Cover the mains terminals of a small servo drive so that fingers stay out at 310 V, yet an installer can take it off and put it back without tools.

Datum: the terminal strip's front plane, its lower end and its left edge.
- Strip: 109.5 mm high, 16 mm wide. Each end has a groove 1 mm deep, from 2.6 to 6.6 mm behind the front, open at the right and stopping 2 mm short of the left edge.
- Surrounding bay: 2.6 mm free beyond each end, 0.4 mm at the right, floor 7.6 mm behind the front.
- Wires leave to the left; the drive's side is 11 mm left of the strip.
- A metal link stands 2.2 mm ahead of the front, 23.3 to 37.8 mm up and 12.7 to 13.5 mm across.

The plastic must not feed a flame. It may stand up to 6 mm ahead of the front. 50,000 a year.

I use flame-retardant polycarbonate, tough enough for repeated snapping. The front is 1.9 thick and its inside lies 2.5 ahead of the strip, so it clears the link by 0.3. On the left the gap for wires is 10.3 deep, less than a 12 mm test finger.

Two legs, 1.5 thick, reach past the strip's ends and hook 0.6 barbs into the grooves. They ride up a 30 degree ramp and come out over one of 35, so a pull at a corner frees them. Outside each leg 1 mm of the bay is left for spreading. Bending by 0.5 strains the plastic about 3%, acceptable for short snaps. The barbs end where the grooves stop.

Four cross ribs, 1.2 wide, stiffen the front and miss the link. A deeper rib along the right edge rests on the strip, so a push there doesn't bend the cover inward. A push at the left edge still tips it in, by 2.6 before the legs meet the bay's floor; that narrows the gap for wires and bares nothing.

Nothing is undercut along the width, so it is moulded that way, with 0.5 degrees of draft and no slides for the barbs. The thicknesses above are those at the right edge; the draft thins the front to 1.4 and the legs to 1.0 at the left.

CAD program (FreeCAD, mm):

```python
"""Terminal cover. Clips into a groove at each end of the terminal strip, and is pulled off by a corner; the wires leave by its open left side.

x runs to the right, y rearward and z up. The strip's left edge is at x = 11, its front at y = 0.4 and its lower end at z = 15.5."""

import math
import FreeCAD as App
import Part
from FreeCAD import Vector

CASE_DRAFT = 0.5
LID, LID_FRONT, LID_T, LID_EDGE_R, LID_RIBS, LID_RIB = (0.6, 27, 13.5, 127), -4, 1.9, 0.5, 4, 1.2
LID_LEG, LID_BARB, LID_LEAD_IN, LID_RETURN = 1.5, 0.6, 30, 35  # the ramps in degrees from the way it goes on
STRIP_X = (11, 27)
STRIP_NOSE = 0.4
STRIP_LEDGE = 3
STRIP_STOP = 2


def lean(depth, angle):
    return depth * math.tan(math.radians(angle))


def pin_row(count, pitch):
    return [((count - 1) / 2 - k) * pitch for k in range(count)]


def about(centre, size):
    """The limits of a rectangle of that size round a centre."""
    return centre[0] - size[0] / 2, centre[0] + size[0] / 2, centre[1] - size[1] / 2, centre[1] + size[1] / 2


def tapered(x, points, depth, angle):
    """An outline of (y, z) points at x, counterclockwise seen from the right, extruded by depth (either way), that narrows by angle on every side."""
    base = [Vector(x, y, z) for y, z in points]
    inward = [Vector(1, 0, 0).cross(b - a).normalize() for a, b in zip(base, base[1:] + base[:1])]
    end = []
    for k, point in enumerate(base):
        n0, n1 = inward[k - 1], inward[k]
        end.append(point + Vector(depth, 0, 0) + (n0 + n1) * (lean(abs(depth), angle) / (1 + n0.dot(n1))))
    faces = [Part.Face(Part.makePolygon(loop + loop[:1])) for loop in (base, end)]
    for k in range(len(base)):
        faces.append(Part.Face(Part.makePolygon([base[k - 1], base[k], end[k], end[k - 1], base[k - 1]])))
    return Part.makeSolid(Part.makeShell(faces))


def drafted(x, limits, depth, angle):
    """A tapered block on a rectangle given by (y0, y1, z0, z1)."""
    a0, a1, b0, b1 = limits
    return tapered(x, [(a0, b0), (a1, b0), (a1, b1), (a0, b1)], depth, angle)


x0, x1, z0, z1 = LID
inner, root, start = LID_FRONT + LID_T, z1 - LID_T, STRIP_LEDGE - 0.1
crest = start + lean(LID_BARB, 90 - LID_RETURN)
tip = crest + 0.3 + lean(LID_BARB + 0.3, 90 - LID_LEAD_IN)
# The legs are set in from the ends, and have 1 to spread in the bay
leg = [(inner, root + LID_LEG), (tip, root + LID_LEG), (tip, root + 0.3), (crest + 0.3, root - LID_BARB), (crest, root - LID_BARB), (start, root), (inner + 0.5, root), (inner, root - 0.5)]
half = [(LID_FRONT, z1 - 0.6), (LID_FRONT + 0.6, z1), (inner, z1), *leg]
profile = half + [(y, z0 + z1 - z) for y, z in half[::-1]]

cover = tapered(x1, profile[::-1], x0 - x1, CASE_DRAFT)
front_edge = [e for e in cover.Edges if abs(e.CenterOfMass.x - x1) < 0.01 and abs(e.CenterOfMass.y - LID_FRONT) < 0.01]
cover = cover.makeFillet(LID_EDGE_R, front_edge)
thinned = lean(x1 - x0, CASE_DRAFT)
cover = cover.cut(drafted(x0, (inner + 1, tip + 1, z0 + LID_T - thinned, root + thinned), STRIP_X[0] + STRIP_STOP + 0.3 - x0, CASE_DRAFT)).removeSplitter()  # the barbs end at the grooves' stops

# Ribs: across it, and along its right edge, where it rests on the strip
ribs = []
for z in pin_row(LID_RIBS, (z1 - z0) / (LID_RIBS + 1)):
    ribs.append(drafted(x1, about((inner, (z0 + z1) / 2 + z), (2 * LID_RIB, LID_RIB)), x0 + 3 - x1, CASE_DRAFT))
ribs.append(Part.makeBox(LID_RIB, STRIP_NOSE - 0.05 - (inner - 0.5), z1 - z0 - 16, Vector(x1 - LID_RIB, inner - 0.5, z0 + 8)))
cover = cover.multiFuse(ribs).removeSplitter()

result = cover
Part.show(result)
```
